Close an encoder against coolant, IP67, and carry its cable receptacle. Z 0 is the face of the encoder's base, rearward positive; Y points to the receptacle.

- Base: octagon 83 across its sides and 99 across its cut corners; spigot 73.5 x 4.4 with an O-ring; M3 threads at radius 45, 39° and each quarter turn.
- M4 screws, 25 long, each on a plain and a lock washer, 2 thick together, pass through cover and base into the motor at radius 45, 55° and each quarter turn. The threads there are 9.6 deep, and the base is 7 thick.
- Inside: a board 68 across at Z 15, cut flat at Y 26 to clear the receptacle, with its sockets to Z 21. An eight-core harness loops over it to about Z 24.
- Receptacle: axis along Y at Z 19.6; flange 22 square, screws M2.5 16.6 apart both ways; body 12.8 across; cups 12 deep; O-ring 14 x 1.5 under its flange.

The whole may reach Z 45. It can be knocked by chips and tools. We need 20,000 a year.

A cup with a flange and one flat pad is a natural die casting, and metal takes knocks. It is A380, with only the mouth, the pad and the holes machined, then painted.

The cup is 79.5 across with a 3.2 wall, which leaves about 72 inside at the board's height for its 68. It ends at Z 31: the inside roof at 28.5 clears the harness.

The receptacle needs a flat face on a round cup, so a pad 25 wide stands out to 42 from the axis, blended in with 4 mm radii. A counterbore 1.15 deep squeezes the 1.5 O-ring by 23%.

The octagonal flange is 7.5 thick. The M4 screws sit on top of it, which uses up their length without reaching too deep: 25 less 2 of washers, 7.5 and 7 leaves 8.5 for the 9.6 of thread. The shorter M3 screws sit in notches at Z 4. These hold cover to base alone, so the closed encoder leaves the motor by its M4 screws.

The part in CadQuery (millimetres):

```python
"""Encoder cover.

Z runs rearward from the motor's mounting face: the face of the encoder's base, Z 0 in the brief, is at 131 here (COVER_Z).
"""

import math
import cadquery as cq

STOCK = 0.5  # on cast faces that are machined
DRAFT = 1
CORE_DRAFT = 4
CAST_R = 1.5
LEAD = 0.5  # lead-in chamfer
PITCH = {2.5: 0.45, 3: 0.5, 4: 0.7, 5: 0.8, 10: 1.25}
CLEARANCE = {2.5: 2.7, 3: 3.4, 4: 4.5, 5: 5.5}
CORD = 1.5
GROOVE_DEPTH = 1.15
BODY_END = 124
ENCODER_END = 162
SPIGOT_L = 4.4
OCTAGON, OCTAGON_CLIP, BASE_T, EAR_T = 83, 99, 7, 7.5
CUP_D, CUP_R, CUP_WALL, PAD_W, PAD_Y, PAD_BLEND = 79.5, 2.5, 3.2, 25, 42, 4
MOUNT_R, MOUNT_ANGLE, MOUNT_SCREW, COVER_ANGLE, COVER_SCREW, COVER_SEAT, COVER_NOTCH = 45, 55, 4, 39, 3, 4, 8.5
SINK_AT, SINK_W, SINK_DEPTH = (8.7, 29.5), 3.3, 3
SIGNAL_Z = 150.6
SIGNAL_HOLES = 16.6
SIGNAL_SCREW = 2.5
SIGNAL_BORE = 13.5
SIGNAL_CUPS = 12
SIGNAL_THREAD = 4.5
COVER_Z = BODY_END + BASE_T
COVER_SPIGOT = 73.5
O_RINGS = {"frame": 124, "pilot": 30, "cover": 71, "bearing": 47, "signal": 14}  # bores; each is squeezed by 23%
SIGNAL_RING_SEAT = O_RINGS["signal"] + 2 * CORD + 0.25  # counterbore under the receptacle's flange


def slope(angle):
    return math.tan(math.radians(angle))


def polar(r, angle):
    return r * math.cos(math.radians(angle)), r * math.sin(math.radians(angle))


def quarters(x, y):
    return [(x, y), (-y, x), (-x, -y), (y, -x)]


MOUNT_HOLES = quarters(*polar(MOUNT_R, MOUNT_ANGLE))
COVER_HOLES = quarters(*polar(MOUNT_R, COVER_ANGLE))
SIGNAL_SCREWS = quarters(SIGNAL_HOLES / 2, SIGNAL_HOLES / 2)


def level(z):
    return cq.Workplane("XY", origin=(0, 0, z))


def topside(y, z):
    """The plane at height y, looking up: its x is the motor's Z, its y the motor's X."""
    return cq.Workplane(cq.Plane(origin=(0, y, z), xDir=(0, 0, 1), normal=(0, 1, 0)))


def turned(*points):
    """A closed outline of (radius, z), revolved about Z."""
    return cq.Workplane("XZ").polyline(points).close().revolve(360, (0, 0, 0), (0, 1, 0))


def drill_depth(d, thread):
    """Full-diameter depth of the core hole under a blind thread."""
    return thread + 2 * PITCH[d]


def tapped_hole(d, thread):
    """A tapped hole down from z = 0 that ends in the drill's point."""
    r, floor = (d - PITCH[d]) / 2, drill_depth(d, thread)
    return turned((0, 0), (d / 2, 0), (d / 2, -thread), (r, -thread), (r, -floor), (0, -floor - r / slope(59)))


def rounded_core(z, y, width, length, radius, depth):
    """A pair of drafted blocks with rounded corners, down from z, in line with the two sinks."""
    return (
        level(z)
        .pushPoints([(side * SINK_AT[0], y) for side in (-1, 1)])
        .rect(width - 2 * radius, length - 2 * radius)
        .offset2D(radius)
        .extrude(-depth, taper=CORE_DRAFT)
    )


COVER_BORE = [(COVER_SPIGOT / 2 + LEAD, COVER_Z), (COVER_SPIGOT / 2, COVER_Z + 2 * LEAD), (COVER_SPIGOT / 2, COVER_Z + SPIGOT_L + LEAD), (CUP_D / 2 - CUP_WALL - LEAD, COVER_Z + SPIGOT_L + 2 * LEAD)]

face, ear = COVER_Z - STOCK, COVER_Z + EAR_T

room = (
    level(face)
    .circle(CUP_D / 2 - CUP_WALL)
    .extrude(ENCODER_END - CUP_R - face, taper=2 * DRAFT)
    .faces(">Z")
    .edges()
    .fillet(CAST_R)
)
# Pads behind the two sinks
room = room.cut(rounded_core(ENCODER_END - CUP_R, SINK_AT[1] + 3, SINK_W + 4, SINK_W + 10, 1.5, SINK_DEPTH - 1))

# The cup, blended into the pad of the receptacle
cup = (
    cq.Sketch()
    .circle(CUP_D / 2)
    .push([(0, PAD_Y)])
    .rect(PAD_W, PAD_W)
    .clean()
    .reset()
    .vertices(cq.selectors.BoxSelector((-PAD_W, 1, -1), (PAD_W, PAD_Y, 1)))
    .fillet(PAD_BLEND)
    .reset()
)
cover = (
    level(face)
    .placeSketch(cup)
    .extrude(ENCODER_END - face, taper=DRAFT)
    .faces(">Z")
    .edges()
    .fillet(CUP_R)
)
cover = cover.cut(
    cq.Workplane("XY", origin=(0, PAD_Y, BODY_END)).box(OCTAGON, OCTAGON, OCTAGON, centered=(True, False, False))
)

octagon = (
    cq.Sketch()
    .rect(OCTAGON, OCTAGON)
    .rect(OCTAGON_CLIP, OCTAGON_CLIP, angle=45, mode="i")
    .vertices()
    .fillet(2)
    .reset()
)
cover = cover.union(level(face).placeSketch(octagon).extrude(ear - face, taper=DRAFT))
cover = cover.cut(room)
cover = cover.cut(rounded_core(ENCODER_END, SINK_AT[1], SINK_W, SINK_W, 0.5, SINK_DEPTH))
cover = cover.cut(
    level(ear)
    .polarArray(MOUNT_R + COVER_NOTCH / 2, COVER_ANGLE, 360, 4)
    .slot2D(2 * COVER_NOTCH, COVER_NOTCH)
    .extrude(COVER_SEAT - EAR_T, taper=CORE_DRAFT)
)

cover = cover.cut(turned((0, BODY_END), (OCTAGON, BODY_END), (OCTAGON, COVER_Z), *COVER_BORE, (0, COVER_BORE[-1][1])))
for places, d in ((MOUNT_HOLES, CLEARANCE[MOUNT_SCREW]), (COVER_HOLES, CLEARANCE[COVER_SCREW])):
    cover = cover.cut(level(COVER_Z).pushPoints(places).circle(d / 2).extrude(EAR_T))

cover = cover.cut(topside(PAD_Y, SIGNAL_Z).circle(SIGNAL_BORE / 2).extrude(-SIGNAL_CUPS))
cover = cover.cut(topside(PAD_Y, SIGNAL_Z).circle(SIGNAL_RING_SEAT / 2).extrude(-GROOVE_DEPTH))
screw_hole = tapped_hole(SIGNAL_SCREW, SIGNAL_THREAD).val()
cover = cover.cut(
    topside(PAD_Y, SIGNAL_Z)
    .pushPoints(SIGNAL_SCREWS)
    .eachpoint(lambda loc: screw_hole.moved(loc), useLocalCoordinates=True)
)

result = cover
```
